Between a stirrer's gear motor and its shaft sits a universal joint made of two forks and a middle piece. Please design the middle piece.

It hangs from the upper fork and carries the lower one. The upper pivot is the datum; the lower pivot is 30 mm below it and at right angles to it. The forks are alike at their pivots: 20 mm across, with a ball-shaped end of 10 mm radius about the pivot, and a slot 8.2 mm wide whose floor is 12 mm from the pivot. A hardened 5 mm dowel pin (m6) is fixed in each fork's ears, and the middle piece rocks on it, greased.

The joint passes 1.6 N m at up to 450 rpm and carries about 10 N of shaft and paddle. Each pivot rocks up to 2.9° either way in every turn. Solvent vapour can reach it. 300 a year.

Two crossed pivots at the ends of one short bar need only plain pins and two slots, so I turn the piece from 18 mm bar of 304, which resists the vapour uncoated. It stays inside the forks' 20 mm.

Each end is turned to a ball of 9 mm radius about its pivot and then milled to a tongue 8 mm thick, which leaves 0.2 mm in the fork's slot. The two tongues stand at right angles. The ball nose clears the slot's floor by 3 mm. The tongue's shoulders lie 12 mm from the pivot, 2 mm clear of the fork's end, so nothing touches at 2.9°. Between the tongues 6 mm of full round bar remain, and the shoulders have 3 mm radii against cracking.

The eyes are reamed to 5.05 mm, to run on the 5 mm pins. Torque tries to twist the pin in its eye, with a peak pressure of 6 x 1,600 / (5 x 8²) = 30 MPa, which greased steel stands at this small movement.

The model, in build123d:

```python
"""Link. Two round-nosed tongues at right angles; the lower pivot lies along x at the origin."""

from build123d import *

PIVOT_PITCH = 30
PIVOT_EYE = 5.05
FORK_ROOT = 12
ROOT_R = 3
TONGUE = 8
LINK_D = 18

with BuildPart() as link:
    with BuildSketch(Plane.XZ):
        with Locations((0, PIVOT_PITCH / 2)):
            SlotCenterToCenter(PIVOT_PITCH, LINK_D, rotation=90)
        split(bisect_by=Plane.YZ)
    revolve(axis=Axis.Z)
    for end in (Rot(0, 0, 90), Pos(0, 0, PIVOT_PITCH) * Rot(180, 0, 0)):
        with BuildSketch(Plane(end * Location(Plane.YZ))):
            with Locations((0, FORK_ROOT - LINK_D)), GridLocations(TONGUE + LINK_D, 1, 2, 1):
                RectangleRounded(LINK_D, 2 * LINK_D, ROOT_R)
        extrude(amount=LINK_D, both=True, mode=Mode.SUBTRACT)
        with Locations(end * Rot(90, 0, 0)):
            Hole(PIVOT_EYE / 2)

result = link.part
```
